This part is the left side of a toy car's front body and also carries a front wheel. Datum: front axle on the centre plane; x to the tail, z up, y left, in mm.

- Wheel pin on the axle: 6.0 journal from y = 38.6 to 31.6, then 4 mm prongs that click at y = 23.4. Load 25 N at y = 48.5.
- Fender on the face y = 38.6: 2.8 pegs at radius 23, 17° and 137° up from the tail direction; screw at z = 15.7.
- Hood: 2.8 pins at (x, z) = (-6.8, 33), out to y = 10, turning 72°. A lobe of 4.6 radius, out to y = 6.5, must be held at both ends of the swing.
- Pump guide: 3 mm peg at (-10, 4), y = 16 to 18.8; round body of 15.3 radius about the pump's axis at y = 0, z = 4.
- Right shell: at y = 0, screw at (-9.9, 23.2).
- Chassis: screw at (73.4, 22.4), boss end at y = 29.2.
- Rail arm: 16.9 high, lower front corner (49.2, 22.6), rising 10° to the tail.
- Tank, between the shells: 47.6 wide, with a flange 58 wide and 5.3 high round it, lower front edge at (-4.2, 20.2), rising 10° to the tail.

60,000 a year.

All the pins, pegs and screws point along y. I therefore draw the shell sideways from a two-plate injection mould, in ABS with 1.6 mm walls.

The wheel's 25 N acts 9.9 mm outside the face. Its socket holds the full journal for 7 mm before the narrower hole for the prongs begins, so the prongs only retain the pin.

The hood needs a catch but no extra piece. A 2.5 mm finger, moulded on the shell, stands 5.1 mm from the hinge and reaches in to y = 4.7. The lobe bends it 0.8 mm in passing. Over about 19 mm of free length that is 1% strain, which ABS stands many times.

A slot open to the tail takes the rail arm with 0.1 mm above and below. The nose screw's head sits in a well with a 1.4 mm floor. A strap runs under the pump to the centre plane.

The part in CadQuery (millimetres):

```python
"""Left shell. The origin is on the floor, 18 mm below the front axle. X runs to the tail and rises 10 degrees, Y stands square to it, and Z points left."""

import math
import cadquery as cq

TILT = 10
WALL = 1.6
GRIP = 0.05  # interference of a pressed peg
SLIP = 0.14  # play of a peg that only locates
PLAY = 0.25  # running clearance of a moulded bearing, on the diameter
DRAFT = 0.6  # on core pins, ribs and bores
LAND = 2.8  # length of a straight, gripping seat
LEAD = 0.3  # lead-in chamfer of a peg or a socket


def on_deck(x, z):
    """The deck coordinates (u, w) of a place given level with the floor."""
    tilt = math.radians(TILT)
    return x * math.cos(tilt) + z * math.sin(tilt), z * math.cos(tilt) - x * math.sin(tilt)


def polar(centre, radius, angle):
    return centre[0] + radius * math.cos(math.radians(angle)), centre[1] + radius * math.sin(math.radians(angle))


def rise(run, angle):
    return run * math.tan(math.radians(angle))


FOAM = 2
FRONT_RIM = 16
FRONT_HEIGHT = FRONT_RIM + FOAM
FRONT_AXLE = on_deck(0, FRONT_HEIGHT)
PIN_JOURNAL, PIN_NECK, PIN_SEAT = 6.2, 9, 7  # the journal runs on, unsplit, into the shell
SHANK = 4
PRONG = 8.2
PIN_ROOT, PIN_REACH = PIN_JOURNAL - 2 * rise(PIN_NECK, DRAFT), PIN_SEAT + PRONG
SCREW_PILOT, SCREW_CLEAR, SCREW_WELL, SCREW_FLOOR = 1.7, 2.5, 4.7, 1.4
CREST = [(-29, 2), (-32, 18), (-28.4, 33), (-18.6, 45), (-5, 52.6), (7, 55.7), (25, 58.2), (45, 60.4), (66, 62.1), (86, 62.8),
         (106, 62), (128, 54), (140, 32), (139, 10), (134, -10)]
WAIST, SHOULDER, FULLNESS = 32.2, 21, 2.15
TUCK_FROM, TUCK = 33, 0.0003  # the flank rolls in toward its lower edge
NOSE_BLEND, FLANK_BLEND = 15, 5.5  # lengths over which the body swells out to the fender
FENDER_Y = 38.6
FENDER_R = 28.2
SILL_Z = 13
SHELL_END, FORK_FRONT, FORK_LOW, FORK_HIGH = 86, 55.3, 31.3, 48.4
FLANK_SCREW, FLANK_SEAT, PANEL_LINE, PANEL_LINE_W = (79.3, 27), 30.4, 0.6, 29.4
SKIRT_CORNER, SKIRT_TIP = (28.7, 19.5), (20.4, SILL_Z)
SEAM = ((-1.2, 53.6), (-10.3, 42.2))  # the hood's rear edge, from the side
PLATE_FRONT, PLATE_R = -21.3, 26.3
NOSE_SCREW = on_deck(-9.9, 41.2)
FENDER_SCREW_R = 15.7
FENDER_PEG_R = 23
FENDER_PEG_ANGLES = (17, 137)
PEG = 3
STRAP = [(0, 4.6), (17, 5), (FENDER_Y - 0.2, SILL_Z + 0.2), (FENDER_Y - 0.8, SILL_Z + 1.7), (16.6, 6.6), (0, 6.2)]
TANK_RIBS = [16.5 + 12 * k for k in range(6)]
HINGE = (-6.8, 51)
HINGE_PIN = 2.8
HOOD_SWING = 72
TONGUE_HALF, HINGE_HALF = 6.5, 10
DETENT_D = 2.5
DETENT_ANGLE = -HOOD_SWING / 2 - TILT
DETENT_TIP = 4.7
DETENT = polar(on_deck(*HINGE), 5.1, DETENT_ANGLE)
TANK_PLAN = [(100.8, 0), (100.1, 7), (96.8, 14), (90, 19.8), (78, 23), (62, 23.8), (45, 23.1), (30, 20.7), (18, 16.3), (11, 10.8), (8.3, 5.4), (7.7, 0)]
FLANGE, FLANGE_TOP, FLANGE_BOTTOM = 5.2, 43.6, 38.3
PUMP_Z = 22
GUIDE_PEG_X = -10
GUIDE_SEAT = 16


def slab(x0, x1, y0, y1, z0, z1, draft=1.0, frame="XY"):
    """A block raised from z0 to z1, narrowing by the draft."""
    length, width, pinch = x1 - x0, y1 - y0, 2 * rise(abs(z1 - z0), draft)
    return (
        cq.Workplane(frame)
        .workplane(offset=z0)
        .center((x0 + x1) / 2, (y0 + y1) / 2)
        .rect(length, width)
        .workplane(offset=z1 - z0)
        .rect(length - pinch, width - pinch)
        .loft(ruled=True)
    )


def both_sides(half):
    """An outline that is the same left and right, from its half at +y."""
    return [*half, *((x, -y) for x, y in reversed(half) if y)]


def post(at, d, z0, z1, draft=1.0):
    """A round boss or core pin, d across at z0 and narrowing toward z1."""
    base, way, length = cq.Vector(at[0], at[1], z0), cq.Vector(0, 0, z1 - z0), abs(z1 - z0)
    if not draft:
        return cq.Solid.makeCylinder(d / 2, length, base, way)
    return cq.Solid.makeCone(d / 2, d / 2 - rise(length, draft), length, base, way)


def socket(at, d, z0, z1, draft=0.0):
    """A hole with a lead-in at its mouth, which lies at z0."""
    end, lead = d / 2 - rise(abs(z1 - z0), draft), math.copysign(LEAD, z1 - z0)
    return (
        cq.Workplane("XZ", origin=(at[0], at[1], 0))
        .polyline([(0, z0 - lead), (d / 2 + 2 * LEAD, z0 - lead), (d / 2, z0 + lead), (end, z1), (0, z1)])
        .close()
        .revolve(360, (0, 0, 0), (0, 1, 0))
    )


def tank_ring(w, out):
    """A smooth curve, the same left and right, through the points of the tank's half plan, moved outward by out."""
    spots = [cq.Vector(u, y, w) for u, y in both_sides(TANK_PLAN)]
    spots = spots[3:] + spots[:3]
    knots = [0.0]
    for a, b in zip(spots, spots[1:] + spots[:1]):
        knots.append(knots[-1] + (b - a).Length)
    curve = cq.Edge.makeSpline(spots, periodic=True, parameters=knots)
    moved = [s + curve.tangentAt(k, mode="parameter").cross(cq.Vector(0, 0, 1)) * out for s, k in zip(spots, knots)]
    return cq.Wire.assembleEdges([cq.Edge.makeSpline(moved, periodic=True, parameters=knots)])


def skin(under=0.0):
    """The body from hood to waist, or what lies deeper than under in it. Its sections fan out from the front axle."""
    hub, line, steps = cq.Vector(*FRONT_AXLE), cq.Edge.makeSpline([cq.Vector(*p) for p in CREST]), 14
    tops = [line.positionAt(k / 35) + line.tangentAt(k / 35).cross(cq.Vector(0, 0, under)) for k in range(36)]
    crest, seam, sections = cq.Edge.makeSpline(tops), FENDER_R - 1.12 * under, []
    for top in tops:
        way, reach = (top - hub).normalized(), (top - hub).Length

        def waist(r):
            spot = hub + way * r
            depth = min(crest.distance(cq.Vertex.makeVertex(*spot.toTuple())) / (SHOULDER - under), 1)
            tuck = TUCK * (max(way.x, 0) * max(TUCK_FROM - spot.y, 0)) ** 2
            return (WAIST - under) * (1 - (1 - depth) ** FULLNESS) ** (1 / FULLNESS) * (1 - tuck)

        blend = FLANK_BLEND + (NOSE_BLEND - FLANK_BLEND) * (1 - max(way.x, 0) ** 2) ** 1.5
        swell = FENDER_Y / waist(seam) - 1
        radii = [reach - (reach - seam + 1.5) * (math.sin(1.35 * k / steps) / math.sin(1.35)) ** 2 for k in range(1, steps + 1)]
        left = [hub + way * r + cq.Vector(0, 0, waist(r) * (1 + swell * math.exp((seam - r) / blend))) for r in radii]
        spots = [*(cq.Vector(p.x, p.y, -p.z) for p in reversed(left)), top, *left]
        corners = [spots[-1], hub + way * 12 + cq.Vector(0, 0, 44), hub + way * 12 - cq.Vector(0, 0, 44), spots[0]]
        flank = cq.Edge.makeSpline(spots, parameters=[float(k) for k in range(len(spots))])
        sections.append(cq.Wire.assembleEdges([flank, *(cq.Edge.makeLine(a, b) for a, b in zip(corners, corners[1:]))]))
    return cq.Solid.makeLoft(sections)


def ahead_of_seam(z0, z1, draft):
    """All that lies ahead of the hood's seam, from the side."""
    top, low = (cq.Vector(*p) for p in SEAM)
    frame = cq.Plane(origin=low, xDir=top - low, normal=(0, 0, 1))
    return slab(-45, (top - low).Length + 20, 0, 50, z0, z1, draft, frame)


def flank_groove():
    """The panel line that runs in from the tail end, round the flank screw and down to the lower edge."""
    u, w = FLANK_SCREW
    r0, r1 = 4.5 - PANEL_LINE / 2, 4.5 + PANEL_LINE / 2
    return (
        cq.Workplane("XY", origin=(0, 0, FLANK_SEAT - 1))
        .moveTo(*polar(FLANK_SCREW, r0, -90))
        .threePointArc(polar(FLANK_SCREW, r0, -28), polar(FLANK_SCREW, r0, 34))
        .lineTo(*polar(FLANK_SCREW, r1, 34))
        .threePointArc(polar(FLANK_SCREW, r1, -28), polar(FLANK_SCREW, r1, -90))
        .close()
        .extrude(4)
        .moveTo(u + 5.8, PANEL_LINE_W)
        .rect(4.4, PANEL_LINE)
        .extrude(4)
        .moveTo(u, w - 6.1)
        .rect(PANEL_LINE, 3.6)
        .extrude(4)
        .cut(skin(PANEL_LINE / 2))
    )


inner, top = FENDER_Y - WALL, FENDER_Y - 0.5
hinge, guide = on_deck(*HINGE), on_deck(GUIDE_PEG_X, PUMP_Z)
pegs = [polar(FRONT_AXLE, FENDER_PEG_R, a - TILT) for a in FENDER_PEG_ANGLES]
fender_screw = polar(FRONT_AXLE, FENDER_SCREW_R, 90 - TILT)

side_view = [(SHELL_END, 70), (SHELL_END, FORK_HIGH), (FORK_FRONT, FORK_HIGH), (FORK_FRONT, FORK_LOW), (SHELL_END, FORK_LOW), (SHELL_END, 20.6),
             (62, 20.4), (40, 17.4), on_deck(*SKIRT_CORNER), on_deck(*SKIRT_TIP), on_deck(PLATE_FRONT, SILL_Z), on_deck(PLATE_FRONT, 75)]
profile = cq.Workplane("XY").polyline(side_view).close().extrude(FENDER_Y)
for x, y, radius in [(FORK_FRONT, FORK_HIGH, 6), (FORK_FRONT, FORK_LOW, 6), (62, 20.4, 120), (40, 17.4, 35)]:
    profile = profile.edges(cq.selectors.NearestToPointSelector((x, y, FENDER_Y / 2))).fillet(radius)

# bosses that run into the wall
posts = (
    cq.Workplane(obj=post(NOSE_SCREW, 7.8, top, 0, 0.7))
    .union(post(hinge, HINGE_PIN + 2.7, 30, TONGUE_HALF + 0.3, DRAFT))
    .union(post(DETENT, DETENT_D, DETENT_TIP, top, -DRAFT))
    .union(post(FLANK_SCREW, 7.6, 33, FLANK_SEAT - 1.2))
)
for u in TANK_RIBS:
    posts = posts.union(slab(u - 0.7, u + 0.7, 32 if u < FORK_FRONT else FORK_HIGH + 0.3, 62, top - 0.5, 14, 0.5))
posts = (
    posts.union(slab(SHELL_END - WALL - 0.4, SHELL_END - 0.2, FORK_HIGH + 0.3, 62, 33, 18))
    .intersect(skin(WALL / 2))
    .intersect(profile)
)

room = (
    cq.Workplane(obj=skin(WALL))
    .union(post(FRONT_AXLE, 2 * PLATE_R + 0.2, -45, 45, 0))
    .cut(cq.Workplane("XY", origin=(0, 0, inner)).box(400, 400, 20, centered=(True, True, False)))
)
hood_opening = ahead_of_seam(-1, FENDER_Y + 1, DRAFT).cut(post(FRONT_AXLE, 2 * PLATE_R, inner - 0.5, FENDER_Y + 2, 0))

tank_levels = [(20, 0.3), (FLANGE_BOTTOM - 2.6, 0.3), (FLANGE_BOTTOM - 0.1, FLANGE + 0.2), (FLANGE_TOP + 0.1, FLANGE + 0.2),
               (FLANGE_TOP + 0.6, 0.3), (70, 0.1)]
tank_room = cq.Workplane(obj=cq.Solid.makeLoft([tank_ring(*level) for level in tank_levels], True)).rotate((0, 0, 0), (1, 0, 0), -90)
tongue_room = (
    cq.Workplane("XZ", origin=(0, 50.2, 0))
    .polyline(both_sides([(-4, 12), (0.4, TONGUE_HALF + 0.2), (1.3, TONGUE_HALF + 0.2)]))
    .close()
    .extrude(-9.8)
)

shell = (
    cq.Workplane(obj=skin())
    .union(post(FRONT_AXLE, 52, -45, 45, 0))
    .intersect(profile)
    .cut(room)
    .union(posts)
    .cut(hood_opening)
    .cut(flank_groove())
    .cut(tank_room)
    .cut(tongue_room)
)

# the wheel plate's bosses, its front rim, and the strap under the pump
shell = (
    shell.union(post(FRONT_AXLE, PIN_ROOT + 3.2, top, FENDER_Y - PIN_SEAT - WALL))
    .union(post(FRONT_AXLE, SHANK + 3.4, FENDER_Y - PIN_SEAT, FENDER_Y - PIN_REACH + 0.1))
    .union(post(guide, 6.8, top, GUIDE_SEAT, 0.7))
    .union(post(fender_screw, 4.8, top, 31.4))
)
for at in pegs:
    shell = shell.union(post(at, 5.8, top, FENDER_Y - LAND - 1.4))
rim = slab(PLATE_FRONT + 0.1, PLATE_FRONT + 1.6, SILL_Z + 0.1, 31, top, 30)
for z in (17.5, 27.5):
    rim = rim.union(slab(PLATE_FRONT + 1, -14.5, z - 0.6, z + 0.6, top, 32))
strap = cq.Workplane(obj=cq.Solid.makeLoft([
    cq.Wire.makePolygon([cq.Vector(x + lean * y, z, y) for y, z in STRAP], close=True) for x, lean in ((-7.5, 0.02), (7.5, -0.02))
]))
for piece in (rim, strap):
    shell = shell.union(piece.rotate((0, 0, 0), (0, 0, 1), -TILT))

# the wells that open to the outside: place, diameter at the bottom, and height of the bottom
for at, d, bottom in [(NOSE_SCREW, SCREW_WELL, SCREW_FLOOR), (guide, 3.6, GUIDE_SEAT + LAND), (FLANK_SCREW, SCREW_WELL + 0.3, FLANK_SEAT)]:
    shell = shell.cut(post(at, d, bottom, FENDER_Y + 1, -0.55))
shell = (
    shell.cut(post(NOSE_SCREW, SCREW_CLEAR, -1, 9, DRAFT))
    .cut(post(FLANK_SCREW, SCREW_WELL + 0.2, FLANK_SEAT + 1, 34, -40))
    .cut(post(FLANK_SCREW, SCREW_CLEAR, 28, 34, 0))
    .cut(post(fender_screw, SCREW_PILOT + 0.1, 40, 32.6, DRAFT))
    .cut(socket(FRONT_AXLE, PIN_ROOT + 0.1, FENDER_Y, FENDER_Y - PIN_SEAT, DRAFT))
    .cut(socket(FRONT_AXLE, SHANK + SLIP + 0.2, FENDER_Y - PIN_SEAT, FENDER_Y - PIN_REACH, DRAFT))
    .cut(socket(guide, PEG - GRIP, GUIDE_SEAT, 23))
    .cut(post(hinge, HINGE_PIN + 0.8, -1, TONGUE_HALF + 0.3, DRAFT))
    .cut(socket(hinge, HINGE_PIN + PLAY, TONGUE_HALF + 0.3, HINGE_HALF + 0.3, DRAFT))
)
for at in pegs:
    shell = shell.cut(socket(at, PEG - GRIP, FENDER_Y, FENDER_Y - LAND - 0.1))

result = shell
```
